- Job: an upright wall inside a satellite's body that ties a central cone to two platforms and an outer wall, and carries shear between them.
- Datum: spin axis, and the underside of the lower platform.
- Platforms: their inner faces are at heights 26 and 724.
- Cone: outside radius 452 at height 30, and 420 at height 720. It can be reached from inside.
- Outer wall: flat, inner face 904 from the axis. The web runs outward at 30° to the wall's normal. The wall can be reached from outside, except behind a radiator between heights 75 and 355.
- A cable bundle up to 120 thick passes at radius 640, height 570.
- Load: 3.8 kN of shear at 7 g.
- Once the body is closed, nobody can reach the web itself.
- Three a year, and three of the opposite hand.

The web must carry shear without buckling and join four surfaces that meet it at different angles. I laser-cut it from 2 mm 5052-H32, which bends without cracking, and flange it all round on the brake. The flanges are 27 deep. Three turn through 90°, and the outer one through 60° to lie on the wall.

The top and bottom flanges are bonded to the platforms. The other two take M4 clinch nuts, five along the cone and four along the wall, so screws can be driven from inside the cone and from outside the wall once the body is closed. The wall's nuts sit at heights 55, 385, 500 and 615, clear of the radiator.

A 170 mm hole passes the cables and leaves room for an edge grommet. Across it, 520 × 2 mm of sheet remains, so 3.8 kN gives under 4 MPa. Buckling decides the thickness: I estimate 6.5 kN, still to be tested.

The model, in CadQuery:

```python
"""Shear web."""

import math
import cadquery as cq


def sin(degrees):
    return math.sin(math.radians(degrees))


def cos(degrees):
    return math.cos(math.radians(degrees))


def tan(degrees):
    return math.tan(math.radians(degrees))


def polar(radius, degrees):
    return radius * cos(degrees), radius * sin(degrees)


CLINCH = (5.4, 7.9, 2)
WIDE = 920
BUS_TOP = 750
SKIN, DECK_CORE, SIDE_CORE = 0.5, 25, 15
DECK, SIDE = DECK_CORE + 2 * SKIN, SIDE_CORE + 2 * SKIN
DECK_WIDE = WIDE - SIDE
CONE_T = 2
CONE_R = (418, 452)
WEB_T, WEB_R, WEB_FLANGE, WEB_HOLE, WEB_HOLE_AT = 2, (490, 1010), 27, 170, (640, 570)  # shear webs
WEB_OFF, WEB_CLEAR, WEB_CONE_ROW, WEB_WALL_ROW = 16, 10, (75, 225, 375, 525, 675), (55, 385, 500, 615)  # from a web to its screws; their heights


def setback(t, angle):
    """From the start of a bend (inside radius t) to the corner of the outer faces."""
    return 2 * t * tan(abs(angle) / 2)


def flange(a, b, t, angle, length):
    """A bend and a straight leg on from the edge a to b of a sheet that lies left of it, on z = 0. A positive angle bends up."""
    edge = cq.Vector(*b) - cq.Vector(*a)
    along = edge.normalized()
    way = math.copysign(1, angle)

    def at(radius, turn, run=0):
        x, y = polar(radius, turn - 90 * way)
        dx, dy = polar(run, turn)
        return x + dx, t / 2 + 1.5 * t * way + y + dy

    return (
        cq.Workplane(cq.Plane(origin=(*b, 0), xDir=(along.y, -along.x, 0), normal=(-along.x, -along.y, 0)))
        .moveTo(*at(t, 0))
        .threePointArc(at(t, angle / 2), at(t, angle))
        .lineTo(*at(t, angle, length))
        .lineTo(*at(2 * t, angle, length))
        .lineTo(*at(2 * t, angle))
        .threePointArc(at(2 * t, angle / 2), at(2 * t, 0))
        .close()
        .extrude(edge.Length)
    )


CONE_H = BUS_TOP - DECK - CONE_T
CONE_LEAN = math.degrees(math.atan2(CONE_R[1] - CONE_R[0], CONE_H + CONE_T))


def cone_outside(z):
    return CONE_R[0] + (CONE_H - z) * tan(CONE_LEAN) + CONE_T / cos(CONE_LEAN)


WEB_CORNER = (DECK_WIDE + (WEB_OFF - WEB_T) * sin(30)) / cos(30)  # along its ray, where a web meets the long wall


def make_shear_web():
    """Flanged all round: bonded to both platforms, screwed to the cone and to a long wall. It buckles at about 6.5 kN of shear, against 3.8 at 7 g.
    Drawn lying flat: x runs outward from the spin axis, y upward from the underside of the lower platform."""
    back, wall_back = setback(WEB_T, 90), setback(WEB_T, 60)
    low, high, outer = DECK + back, BUS_TOP - DECK - back, WEB_CORNER - wall_back
    foot, head, first, last = ((cone_outside(z) + back / cos(CONE_LEAN), z) for z in (low, high, low + WEB_CLEAR, high - WEB_CLEAR))
    part = (
        cq.Workplane("XY")
        .polyline([foot, (outer, low), (outer, high), head])
        .close()
        .moveTo(*WEB_HOLE_AT)
        .circle(WEB_HOLE / 2)
        .extrude(WEB_T)
        .union(flange((WEB_R[0], low), (WEB_R[1], low), WEB_T, 90, WEB_FLANGE - back))
        .union(flange((WEB_R[1], high), (WEB_R[0], high), WEB_T, 90, WEB_FLANGE - back))
        .union(flange(last, first, WEB_T, 90, WEB_FLANGE - back))
        .union(flange((outer, low + WEB_CLEAR), (outer, high - WEB_CLEAR), WEB_T, -60, WEB_FLANGE - wall_back))
    )
    for z in WEB_CONE_ROW:
        cone_face = cq.Plane(origin=(cone_outside(z), z, WEB_OFF), xDir=(0, 0, 1), normal=(*polar(1, CONE_LEAN), 0))
        part = part.cut(cq.Workplane(cone_face).circle(CLINCH[0] / 2).extrude(WEB_T))
    wall_face = cq.Plane(origin=(WEB_CORNER, 0, WEB_T), xDir=(cos(60), 0, -sin(60)), normal=(sin(60), 0, cos(60)))
    return part.cut(
        cq.Workplane(wall_face)
        .pushPoints([(WEB_OFF, z) for z in WEB_WALL_ROW])
        .circle(CLINCH[0] / 2)
        .extrude(-WEB_T)
    )


result = make_shear_web()
```
